Each arm of a toy quadcopter carries a strip of LEDs that tells the pilot which way it is heading. I need the window that lets their light out below the arm, so that it can also be seen from the side.

Take the seat inside the arm as z = 0, with the middle of the opening as the origin. The opening below it is a round-ended slot, 33.2 x 10.2 mm at the seat and slightly wider further down. The arm's outer skin is about 8 mm below the seat. Two bosses with 1.6 mm pilots, 4.8 deep, stand at x = ±20, level with the seat.

The LED strip, 46 x 12 x 0.8 mm, lies above your part, LEDs down, and shares its 2 x 6 screws. The strip takes 0.2 W. Knocks from grass and carpet are normal. Four per aircraft, 120,000 a year.

Light has to leave sideways as well as down, so a flat pane won't do. I make a tub of milky, light-diffusing polycarbonate that hangs through the slot and ends 12 mm below the seat, about 4 mm proud of the arm's skin.

A clear tub would miss the view from the side. Clear parallel walls hardly bend the light, and the slot's edge, 5.1 mm out and about 8 mm below the LEDs, holds the beam across the arm to atan(5.1 / 8), about 30° either side of straight down. The milky material scatters the light that falls on the tub's floor and lower walls, so the 4 mm below the skin glow sideways. In return the lamp looks less bright from straight below.

Polycarbonate lets light through and takes knocks, and injection moulding gives the tub and its flange in one shot. The tub is 33 x 10 mm at the top, which leaves about 0.1 mm a side in the slot, and narrows downward by 0.6° a side for release. Walls and floor are 1.2 mm. The hollow inside gives the LEDs their room. The lower edge is rounded to 3.2 mm, so that it slides over carpet rather than catching.

The flange is 46 x 12.6 x 1.2 mm, as long as the LED strip. Its two 2.3 mm holes at ±20 let the strip's own screws clamp both. They still enter the bosses by 6 - 1.2 - 0.8 = 4 mm.

CAD program (CadQuery, mm):

```python
"""Lamp lens, moulded in milky, light-diffusing polycarbonate."""

import cadquery as cq

DRAFT = 0.6
CLEAR_D = 2.3
LAMP_SCREW = 20
LENS, LENS_DEPTH, LENS_WALL = (33, 10), 12, 1.2
LAMP_BOARD = (46, 12, 0.8)


def lens_tub(inset):
    z0, z1 = inset * 1.5, inset - LENS_DEPTH
    return (
        cq.Workplane("XY", origin=(0, 0, z0))
        .workplane(invert=True)
        .slot2D(LENS[0] - 2 * inset, LENS[1] - 2 * inset)
        .extrude(z0 - z1, taper=DRAFT)
        .faces("<Z")
        .edges()
        .fillet(3.2 - inset)
    )


result = (
    cq.Workplane("XY")
    .rect(LAMP_BOARD[0], LENS[1] + 2.6)
    .extrude(LENS_WALL)
    .edges("|Z")
    .fillet(4)
    .faces(">Z")
    .workplane(origin=(0, 0, LENS_WALL))
    .rarray(2 * LAMP_SCREW, 1, 2, 1)
    .hole(CLEAR_D)
    .union(lens_tub(0))
    .cut(lens_tub(LENS_WALL))
)
```
